The trunk of our humanoid tilts on a universal joint, and this part is the joint's lower half. Datum is the joint's centre, z up.

Below it lies a 6 mm aluminium plate with its top at z −46 and M5 threads at x ±33.5, y ±7. The joint's cross is 19.9 mm wide in x, 20 mm high and 48 mm long in y. It turns on a 10 mm pin, 45 mm long, along x; the pin must be fixed in your part. The cross pitches 30° forward and 15° back.

The upper half is 24 mm wide in x. It has jaws whose inner faces are at y ±24, bridged at z 24 and ending at z −10. It also rolls 15° each way. Peak loads are 6.5 kN downward, 5.9 kN upward when the trunk's two drives push, and 125 N·m of twist about z. At full forward pitch the drives lean 26° forward, and their push pulls the joint 5.3 kN up and 2.7 kN forward, along y, at once. We build 20 robots a year.

Twist about z decides the ears. With ears centred at x ±17, 125 N·m becomes 3.7 kN on each ear, along y. Each ear is 14 × 26 mm. At the slot's floor, 26 mm below the pin, that gives 3,700×26/(14×26²/6) = 61 MPa. Half the forward pull, 1.35 kN, adds 22 MPa, so the worse ear has 83 MPa. Milled 42CrMo4 carries this with a wide margin and stays stiff.

The slot is 20 mm wide. At 30° of pitch the cross's lower edge comes down to z −19 between the ears, just above the 6.5 mm corner radii, which begin at −19.5. The ears' tops are rounded about the pin at nearly 13 mm and stay 7 mm from the upper half's bridge even at full roll.

The pin seats are reamed 0.02 mm under size, so the pin can't walk out. Two 12 mm thick feet spread to x ±40 and take the four M5 screws outside the ears, where a key reaches them. With the trunk upright, the upward pull comes to 1.5 kN on each screw; tightened to 5 N·m, each clamps with about 5 kN, so the feet stay down.

At full forward pitch the feet as drawn don't hold. The forward pull, 46 mm above the plate, tips them with 124 N·m. The screws' 20 kN less the 5.3 kN upward leaves 14.7 kN, which keeps feet 26 mm long shut only to 14.7×26/6 = 64 N·m. Friction, about 0.15×14.7 = 2.2 kN, doesn't stop them sliding either, even before the twist. So the feet must reach to y ±24, with the screws and the plate's threads moved to y ±18 and tightened to 6 N·m: that leaves 18.7 kN and holds to 18.7×48/6 = 150 N·m. A 6 mm dowel through each foot into the plate, at x ±33.5, y 0, must take the forward pull and the twist, together up to 3.2 kN on a dowel.

The part in OpenSCAD (millimetres):

```openscad
// Waist fork.

$fn = 96;
eps = 0.01;

WAIST_PIVOT = [0, 35, 46];  // universal joint over the waist plate
M5_CLEARANCE = 5.5;
M5_HEAD = 8.5;
PRESS = 0.02;
WAIST_CROSS = [20, 48, 10];
FORK_SCREWS = [for (x = [-33.5, 33.5], y = [-7, 7]) [x, WAIST_PIVOT[1] + y]];

gap = WAIST_CROSS[0] / 2;
drop = WAIST_PIVOT[2];

// The fork's thickness and rounded top, as (y, z).
module side() {
    hull() {
        for (y = [-0.1, 0.1])
            translate([y, 0.1]) circle(r = 12.9);
        translate([-13, -drop]) square([26, drop]);
    }
}

// The two arms on their foot, as (x, z).
module front() {
    difference() {
        offset(r = -4.2) offset(delta = 4.2)
            polygon([
                [40, -drop - 1], [40, 12 - drop], [24, 12 - drop], [24, 14],
                [-24, 14], [-24, 12 - drop], [-40, 12 - drop], [-40, -drop - 1]
            ]);
        translate([0, 2])
            offset(r = 6.5) square([2 * gap - 13, 56 - 13], center = true);
    }
}

// A hole in metal that is reamed H7 under size, to grip an ISO 2338 m6 pin.
module pivot_seat(d, depth) {
    rotate([0, 90, 0])
        cylinder(d = d - PRESS, h = depth + 2 * eps, center = true);
}

// A counterbored screw hole, down from its mouth.
module clearance(depth, bored) {
    translate([0, 0, -depth - eps])
        cylinder(d = M5_CLEARANCE, h = depth + 2 * eps);
    translate([0, 0, -bored])
        cylinder(d = M5_HEAD + 1, h = bored + eps);
}

difference() {
    intersection() {
        rotate([90, 0, 90])
            linear_extrude(height = 82, center = true) side();
        rotate([90, 0, 0])
            linear_extrude(height = 40, center = true) front();
    }
    pivot_seat(WAIST_CROSS[2], 48);
    for (p = FORK_SCREWS)
        translate([p[0], p[1] - WAIST_PIVOT[1], 12 - drop])
            clearance(12, bored = 2);
}
```
